Under the nose of a small robot, two ball casters are bolted to a 3 mm acrylic plate. The nuts sit on top, and acrylic cracks under small, hard contacts. This part goes between a caster's nuts and the plate.

- Two M2 screws, 13.5 mm apart, come up from below. They end 5 mm above the plate.
- Nuts are 4 mm across flats and 1.6 mm high, and need their full thread.
- Each screw is tightened to 0.05 N m, about 125 N.
- On one side of the robot, a bracket stands 6.5 mm behind the line through the screws.
- The plate's side edge is 4.75 mm beyond the outer screw.
- Two per robot, 400 a year.

A bare M2 nut over a 2.4 mm hole touches only 9.3 mm², so 125 N presses at 13 MPa. One plate under both nuts gives the load a much wider footing. It takes the 13 MPa itself, but if it cracks it can be replaced and the robot's plate stays whole.

I cut it by laser from 1.5 mm acrylic. With the 1.6 mm nut, that leaves 1.9 mm of screw above, so the thread is fully used.

The outline is a 12.2 mm disc with a rounded ear, 5.4 mm wide, round each screw. The disc reaches 6.1 mm back, 0.4 mm clear of the bracket, and the outer ear stays 2 mm inside the plate's edge. The inner corners between disc and ears are rounded, as a sharp notch is where acrylic starts to crack. Both holes are 2.4 mm, an easy fit for M2.

CAD program (CadQuery, mm):

```python
"""Caster cap. Spreads the load of the caster's nuts over the acrylic."""

from math import hypot
import cadquery as cq

M2_CLEAR = 2.4
CASTER_SCREWS = 13.5
CASTER_D = 12.2
CASTER_EAR_D = 5.4
CASTER_CAP_T = 1.5


def pair(span):
    return -span / 2, span / 2


ears = (
    cq.Workplane("XY")
    .slot2D(CASTER_SCREWS + CASTER_EAR_D, CASTER_EAR_D, 90)
    .extrude(CASTER_CAP_T)
)

cap = (
    cq.Workplane("XY")
    .circle(CASTER_D / 2)
    .extrude(CASTER_CAP_T)
    .union(ears)
    .edges("|Z")
    .filter(lambda e: abs(hypot(e.Center().x, e.Center().y) - CASTER_D / 2) < 0.01 and abs(e.Center().y) > 1)
    .fillet(CASTER_EAR_D / 4)
    .faces(">Z")
    .workplane(origin=(0, 0, CASTER_CAP_T))
    .pushPoints([(0, y) for y in pair(CASTER_SCREWS)])
    .hole(M2_CLEAR)
)

result = cap
```
